On one side of a spraying robot's shoulder, this part closes the bearing and carries the angle sensor, in glaze mist. Measured outwards from the bearing block's face: a taper roller bearing in a 62 mm bore, with a 0.5 mm shim on it, ends 4.5 mm inside and thrusts outwards with about 2 kN; an 18 mm coupling on the shaft has its inner clamp screw at 25 mm; the sensor sits on a 122 mm disc at 58 mm, and its lead, with a plug that needs a 12 mm hole, comes back past the disc's edge. A round sheet cover, 135 mm outside with a 1.52 mm wall, goes over the sensor; 24 housings are needed a year.

Bearing cap and cover seat must be concentric, and the sensor's seat square to their axis, so one turned piece makes them together. Aluminium 6061-T6 is light and easy to cut, and the 2 kN thrust is only 500 N for each of four M6 screws.

A 4.5 mm spigot enters the bore and bears on the shim, which sets the bearing's preload. The body is 94 mm across with a 56 mm bore, so the coupling turns freely. A G1/8 hole in its side, 25 mm out, lets a key reach the clamp screw; a plug shuts it afterwards.

At 46 mm the body widens to a flange 165 mm across and 12 mm thick. Its face seats the disc, but the lip leaves 0.5 mm of room all round and does not centre it: clamp the coupling first, so that the shaft centres the sensor, and tighten the disc's own screws last. A thin lip round the disc takes the cover with 0.4 mm of play, held by three M4 screws. Left open, this joint's gap of 0.2 mm all round would let glaze mist in to the sensor, and so would the cover's screw holes, which lead into the gap. Silicone-free sealant closes both: each time the cover goes on, put a dab under each screw's head, and run a bead round the cover's edge, where it meets the flange. Cut the bead to take the cover off. The flange also has the 12 mm hole for the lead, which a split grommet closes. A small mark in its rim shows how to turn the cover.

The model, in FreeCAD:

```python
"""Sensor housing. The right bearing's cap, drawn out to the flange that carries the round cover."""

import math
import FreeCAD as App
import Part
from FreeCAD import Vector

PLAY = 0.04
LEAD = 0.5
THREADS = {
    "M3": (3, 0.5, 2.5, 3.4), "M4": (4, 0.7, 3.3, 4.5), "M5": (5, 0.8, 4.2, 5.5), "M6": (6, 1, 5, 6.6),
    "M8": (8, 1.25, 6.8, 9), "M10": (10, 1.5, 8.5, 11), "M12": (12, 1.75, 10.2, 13.5), "M20": (20, 2.5, 17.5, 22),
    "M10x0.75": (10, 0.75, 9.2, 10.5), "M14x1.5": (14, 1.5, 12.5, 15), "M16x1.5": (16, 1.5, 14.5, 17),
    "M18x1.5": (18, 1.5, 16.5, 19), "M32x1.5": (32, 1.5, 30.5, 33), "M80x2": (80, 2, 78, 81), "3/4-16": (19.05, 1.588, 17.5, 20),
    "G1/8": (9.73, 0.907, 8.8, 10), "G1/4": (13.16, 1.337, 11.8, 13.5), "G3/8": (16.66, 1.337, 15, 17), "G1/2": (20.96, 1.814, 19, 21.5),
}
CAP_HEADS = {3: 5.5, 4: 7, 5: 8.5, 6: 10, 8: 13, 10: 16}
CHEEK_OUT = 142
SHOULDER_BEARING = (35, 62, 18)
SHOULDER_BEARING_X = 119
CAP_D = 94
CAP_PCD = 80
SHIM = 0.5
DRUM_FLANGE_X = 188
DRUM_FLANGE_D = 165
DRUM_FLANGE_T = 12
DRUM_D = 135
DRUM_WALL = 1.52
DRUM_X = DRUM_FLANGE_X + DRUM_FLANGE_T
DRUM_LIP = 12
DISC_D = 122
DISC_PCD = 108
DRUM_MARK = (4, 4)  # the hole in the flange's rim: across and deep
UP = Vector(0, 0, 1)
RIGHT = Vector(1, 0, 0)
FORE = Vector(0, 1, 0)


def facing(at, way):
    """A place whose z points out of the work along way."""
    return App.Placement(Vector(*at), App.Rotation(UP, way))


def about_z(angle):
    return App.Placement(Vector(0, 0, 0), App.Rotation(UP, angle))


def spots(level, points):
    """Places on the face at level that looks up."""
    return [facing((x, y, level), UP) for x, y in points]


def polar(radius, angle):
    return radius * math.cos(math.radians(angle)), radius * math.sin(math.radians(angle))


def ring(pcd, count, start=0):
    return [polar(pcd / 2, start + 360 * k / count) for k in range(count)]


def drill(body, places, d, depth, point=False):
    tool = Part.makeCylinder(d / 2, depth + 1, Vector(0, 0, -depth))  # starts 1 mm clear of the face
    if point:
        tool = tool.fuse(Part.makeCone(0, d / 2, 0.3 * d, Vector(0, 0, -depth - 0.3 * d)))
    for place in places:
        body = body.cut(tool.transformed(place.toMatrix()))
    return body


def tap(body, places, size, depth):
    return drill(body, places, THREADS[size][0], depth)


def clear(body, places, size, depth):
    return drill(body, places, THREADS[size][3], depth)


def counterbore(body, places, size, depth):
    d = THREADS[size][0]
    body = clear(body, places, size, depth)
    return drill(body, places, CAP_HEADS[d] + 1.5, d + 0.5)


def revolved(points):
    """A half section of (radius, z) turned about Z."""
    outline = [Vector(r, 0, z) for r, z in points]
    half = Part.Face(Part.makePolygon(outline + outline[:1]))
    return half.revolve(Vector(0, 0, 0), UP, 360)


def stepped(start, steps, edge, sign):
    """The outline of diameters, each (d, z where it ends), with chamfers on ends and open shoulders."""
    radii, ends, points = [sign * d / 2 for d, _ in steps], [start] + [z for _, z in steps], []
    for k, r in enumerate(radii):
        for z, others, inward in ((ends[k], radii[:k], 1), (ends[k + 1], radii[k + 1:], -1)):
            size = min(edge, (ends[k + 1] - ends[k]) / 3)
            if size and all(other < r - 1.9 * size for other in others):
                points += [(r - size, z), (r, z + inward * size)][::inward]
            else:
                points.append((r, z))
    return [(abs(r), z) for r, z in points]


def turned(start, outside, inside, edge=LEAD):
    """A turned body along Z from its outer and inner diameters."""
    return revolved(stepped(start, outside, edge, 1) + stepped(start, inside, edge, -1)[::-1])


SHOULDER_SPIGOT = CHEEK_OUT - SHOULDER_BEARING_X - SHOULDER_BEARING[2] - SHIM  # the shims are chosen to preload the taper bearings
KEY_HOLE = about_z(-45) * facing((CAP_D / 2 - 0.5, 0, 25), RIGHT)  # for the key of the coupling's screw
LEAD_WAY = polar(DISC_PCD / 2, 240)
LEAD_HOLE = 12

flange, top = DRUM_FLANGE_X - CHEEK_OUT, DRUM_X - CHEEK_OUT
lip = DRUM_D - 2 * DRUM_WALL - 0.4
housing = turned(
    -SHOULDER_SPIGOT,
    [(SHOULDER_BEARING[1] - 2 * PLAY, 0), (CAP_D, flange), (DRUM_FLANGE_D, top), (lip, top + DRUM_LIP)],
    [(56, top), (DISC_D + 1, top + DRUM_LIP)],
)
housing = counterbore(housing, spots(top, ring(CAP_PCD, 4)), "M6", top)
housing = tap(housing, spots(top, ring(DISC_PCD, 3, 60)), "M4", DRUM_FLANGE_T)
housing = drill(housing, spots(top, [LEAD_WAY]), LEAD_HOLE, DRUM_FLANGE_T)
housing = drill(housing, [facing((0, DRUM_FLANGE_D / 2, (flange + top) / 2), FORE)], *DRUM_MARK, point=True)  # one of the cover's three screws is lined up on it
housing = tap(housing, [about_z(a) * facing((lip / 2, 0, top + 6), RIGHT) for a in (90, 210, 330)], "M4", 5.5)  # for the cover's screws; sealant goes under their heads and round its edge
housing = drill(housing, [KEY_HOLE * App.Placement(Vector(0, 0, 0.5), App.Rotation())], 10, 0.5)
housing = tap(housing, [KEY_HOLE], "G1/8", 9)
housing = drill(housing, [KEY_HOLE], 8.8, CAP_D / 2 - 25)

result = housing
Part.show(result)
```
